- Rear half of the shell round a robot's hips. It comes off for service, from behind, without disturbing the front half.
- Datum: column axis, floor z = 0, +y rearward.
- Front half: meets it at y = 0. Half-widths there: about 91 mm at z 453 to 510, 107 at 647, 116 at 750, 104 at 812, 66 at 841. Thin lips on the front half reach 3.7 mm behind y = 0, against the inside.
- Two ribs on the column have M3 threads in lugs facing rearward at y 3.5: x ±75, z 475 and x ±95, z 765.
- The lower rib is an oval of 174 x 122 mm, the upper one 224 x 144 mm with electronics on it.
- The waist shell comes down into the top: about 90 mm wide, its back at y 36, at z 841. The stop button's pod stands out from its back, over this half: 62 mm wide, to y 131, its underside at z 848.
- The plinth's shell ends under the hem: its top edge is at z 452.5, about 184 x 132 mm.
- Touched and leaned on lightly; painted surfaces expected.
- 20 a year.

Access from behind decides the fixing: four screws, all driven along y. Each sits at the bottom of a hollow post, 11 mm outside and 7 mm inside, or 8 mm at the lower pair, that reaches from the outer surface to its lug. The head bears on 3 mm of plastic. Posts like these, at different depths in a curved shell, are simple to print in PA12 powder and would need costly tooling otherwise.

The wall is 2.2 mm. The back swells from 65 mm at the hem to 80 mm at the hips, which clears the electronics, and closes in again under the waist. The top is trimmed to the waist's shape with 0.6 mm of gap, so paint and scatter do not make the shells rub.

The two lower holes are upright slots of 4 x 5 mm for M3, since two large prints never agree exactly over this length; the upper pair, at 3.4 mm, locates. PA12 prints scatter by about 0.3%, which is 0.9 mm over the 290 mm between the pairs. Round holes of 4 mm would take up only 0.5 + 0.2 = 0.7 mm; the slots take up 1 + 0.2 = 1.2 mm. The screws' heads, 5.7 mm wide, then need 7.7 mm of room, so the lower posts are bored to 8 mm, which leaves them 1.5 mm of wall.

The hem, 310 mm below the upper pair, moves by 0.9 mm too, and by another 0.2 mm in the upper holes. At z 453 it would stand only 0.5 mm over the plinth, and rub. At z 454.5 it stands 2 mm over it, of which 0.9 mm is left at worst. The front half's designer is asked to raise that half's hem by the same 1.5 mm, to z 454.5, so that it clears the plinth as well and the hem runs on across the seam.

The half is built leaning 22°, which lowers it in the printer from about 392 to 378 mm. It is then sanded and painted.

The part in CadQuery (millimetres):

```python
"""Skirt back."""

import math
import cadquery as cq

SIDES = (1, -1)  # left, right
CLEAR = 3.4  # M3
POST_D, POST_BORE = 11, 7  # hollow posts that sink the screws of the rear shells
GRIP = 3
HEM_SLOT, HEM_BORE = (5, 4), 8  # upright slots for the lower M3, where two large prints scatter against each other; room for the heads to follow
RIB_T = 5
LUG_T = 7
LUG_REAR = 20
HEM_RIB, HIP_RIB = (450, 87, 61, 75), (740, 112, 72, 95)  # underside, half width, half depth, lugs' x
SHELL_WALL, SEAM = 2.2, 0.3
SKIRT = [(454.5, 91, -65, 65, 2), (510, 91, -65, 65, 2), (585, 98, -68, 68, 2), (647, 107, -72, 73, 2), (703, 114, -75, 78, 2), (750, 116, -76, 80, 2),
         (788, 113, -71, 76, 2), (812, 104, -64, 69, 2), (829, 88, -55, 59, 2), (841, 66, -45, 49, 2), (849, 36, -30, 32, 2)]
SKIRT_SLANT = 22  # its halves are drawn as they lie in the printer, which is too low for them upright
WAIST = [(792, 9, -68, -54, 2.4), (796, 15, -74, -44, 2.5), (815, 30, -72, -6, 2.6), (834, 43, -64, 33, 2.8), (852, 47, -56, 40, 2.8), (890, 54, -46, 41, 3), (938, 64, -40, 44, 3.5)]


def eased(rows, count):
    """Rows at even steps, on curves that pass through the given ones and never overshoot them."""
    steps = [math.hypot(b[0] - a[0], max(abs(v - u) for u, v in zip(a[1:], b[1:]))) for a, b in zip(rows, rows[1:])]
    rates = [[(v - u) / h for u, v in zip(a, b)] for a, b, h in zip(rows, rows[1:], steps)]
    slopes = [rates[0], *([2 * p * q / (p + q) if p * q > 0 else 0 for p, q in zip(a, b)] for a, b in zip(rates, rates[1:])), rates[-1]]
    out = []
    for i in range(count):
        s, k = i * sum(steps) / (count - 1), 0
        while k < len(steps) - 1 and s > steps[k]:
            s, k = s - steps[k], k + 1
        t, h = s / steps[k], steps[k]
        out.append([(1 + 2 * t) * (1 - t) ** 2 * a + t * (1 - t) ** 2 * h * p + t * t * (3 - 2 * t) * b + t * t * (t - 1) * h * q
                    for a, b, p, q in zip(rows[k], rows[k + 1], slopes[k], slopes[k + 1])])
    return out


def oval(z, x0, x1, y0, y1, fullness, count=32):
    """Points round a level superellipse, from its back."""
    points = []
    for k in range(count):
        c, s = math.cos(math.tau * (k / count + 0.27)), math.sin(math.tau * (k / count + 0.27))
        r = (abs(c) ** fullness + abs(s) ** fullness) ** (-1 / fullness)
        points.append(cq.Vector((x0 + x1 + (x1 - x0) * r * c) / 2, (y0 + y1 + (y1 - y0) * r * s) / 2, z))
    return points


def body_rings(rows, count):
    """Rings of a body that is symmetric about x = 0."""
    return [oval(z, -half, half, y0, y1, fullness) for z, half, y0, y1, fullness in eased(rows, count)]


def closed_curve(ring):
    return cq.Wire.assembleEdges([cq.Edge.makeSpline(ring, periodic=True, parameters=list(range(len(ring) + 1)))])


def skin(rings, wall=0.0, ends=(-1, -1)):
    """A smooth solid through rings. With a wall: the room inside it, which stops short of each end by the given lengths, or runs past."""
    if wall:
        n, last, moved, limits = len(rings[0]), len(rings) - 1, [], []
        for i, ring in enumerate(rings):
            runs = [b - a for a, b in zip(rings[max(i - 1, 0)], rings[min(i + 1, last)])]
            points = [p + run.cross(ring[(k + 1) % n] - ring[k - 1]).normalized() * wall for k, (p, run) in enumerate(zip(ring, runs))]
            if i in (0, last):
                axis = (ring[n // 3] - ring[0]).cross(ring[2 * n // 3] - ring[0]).normalized()
                level = ring[0].dot(axis) + (-ends[1] if i else ends[0])
                points = [p + run * ((level - p.dot(axis)) / run.dot(axis)) for p, run in zip(points, runs)]
                limits.append((axis, level))
            moved.append(points)
        (first_axis, low), (last_axis, high) = limits
        rings = [moved[0], *(ring for ring in moved[1:-1] if all(p.dot(first_axis) > low + 0.3 and p.dot(last_axis) < high - 0.3 for p in ring)), moved[-1]]
    return cq.Workplane(obj=cq.Solid.makeLoft([closed_curve(ring) for ring in rings]))


def rib_screws(rib):
    """The x and z of a rib's rear screws."""
    return [(s * rib[3], rib[0] + RIB_T + LUG_REAR) for s in SIDES]


def rods(points, d, y0, y1):
    """Cylinders along y, at the given x and z."""
    return cq.Workplane("XZ", origin=(0, y0, 0)).pushPoints(points).circle(d / 2).extrude(y0 - y1)


HEM_SCREWS, HIP_SCREWS = rib_screws(HEM_RIB), rib_screws(HIP_RIB)
SEAT = LUG_T / 2 + GRIP  # y under the screws' heads


def make_skirt_back():
    """A shell's back half, with a hollow post for each screw."""
    rings = body_rings(SKIRT, 30)
    posts = rods(HEM_SCREWS + HIP_SCREWS, POST_D, SEAT - GRIP, SEAT + 100)
    room = skin(rings, SHELL_WALL).cut(posts)

    # All that lies behind the seam
    behind = cq.Workplane("XY").box(400, 200 - SEAM / 2, 800, centered=False).translate((-200, SEAM / 2, 400))
    skirt = skin(rings).cut(room).intersect(behind)

    # Upper screws: clearance holes and counterbores
    skirt = skirt.cut(rods(HIP_SCREWS, CLEAR, SEAT - GRIP - 0.1, SEAT))
    skirt = skirt.cut(rods(HIP_SCREWS, POST_BORE, SEAT, SEAT + 100))

    skirt = skirt.cut(skin(body_rings(WAIST, 22), -0.6, (-0.6, -1)))

    # Lower screws: upright slots and wider bores
    skirt = skirt.cut(rods(HEM_SCREWS, HEM_BORE, SEAT, SEAT + 100))
    slots = cq.Workplane("XZ", origin=(0, SEAT, 0)).pushPoints(HEM_SCREWS).slot2D(*HEM_SLOT, angle=90).extrude(GRIP)
    skirt = skirt.cut(slots)

    return skirt.rotate((0, 0, 0), (1, 0, 0), SKIRT_SLANT)


result = make_skirt_back()
```
